The hollow base of a robot arm is closed from below by a thin aluminium plate, and coolant splashes round it on the table. The plate sits in a recess in the base, 0.4 mm clear of the recess's edge all round, and the seal lies on a machined land that follows this edge. From the base's centre, that edge is a circle of 85 mm radius, with notches of 14 mm radius centred 80 mm out at 0, 45, 90, 180, 225 and 270°, where bolts and dowels pass. The land is about 3 mm wide, a little less round the notches. Four screws draw the plate onto hard stops that leave 1 mm between land and plate. IP54 is asked, with no pressure. 1,000 a year.

Only four screws press a thin plate, so the seal has to be soft. I use closed-cell foam, 1.5 mm thick: the stops squeeze it by a third to 1 mm, whatever the screws' torque. A solid rubber sheet would push the plate away between the screws.

It is one closed frame, die cut from self-adhesive sheet, so there is no joint to leak and it stays in place while the base is upside down. An O-ring cord would need a groove, and the land is too narrow for one.

The outline follows the edge 0.3 mm inside it, so it drops in without creasing, and the band is 2.7 mm wide. It goes round all six notches, which keeps the bolt and dowel holes outside the sealed room. The corners at the notches are rounded, so the foam doesn't tear there when it is peeled off its backing.

The part in CadQuery (millimetres):

```python
"""Floor gasket."""

import cadquery as cq

GASKET = 1.5
GASKET_WIDTH = 3
FOOT_BOLT_R = 80
FOOT_BOLTS, FOOT_DOWELS = (0, 90, 180, 270), (45, 225)
FLOOR_R = 85
FLOOR_NOTCH_R = 14


def floor_outline(play=0):
    return (
        cq.Sketch()
        .circle(FLOOR_R - play)
        .parray(FOOT_BOLT_R, FOOT_BOLTS[0], 360, len(FOOT_BOLTS))
        .circle(FLOOR_NOTCH_R + play, mode="s")
        .reset()
        .parray(FOOT_BOLT_R, FOOT_DOWELS[0], 360, len(FOOT_DOWELS))
        .circle(FLOOR_NOTCH_R + play, mode="s")
        .reset()
        .clean()
        .vertices()
        .fillet(4.5 - play)
        .reset()
    )


opening = cq.Workplane("XY").placeSketch(floor_outline(GASKET_WIDTH)).extrude(GASKET)
gasket = cq.Workplane("XY").placeSketch(floor_outline(0.3)).extrude(GASKET).cut(opening)

result = gasket
```
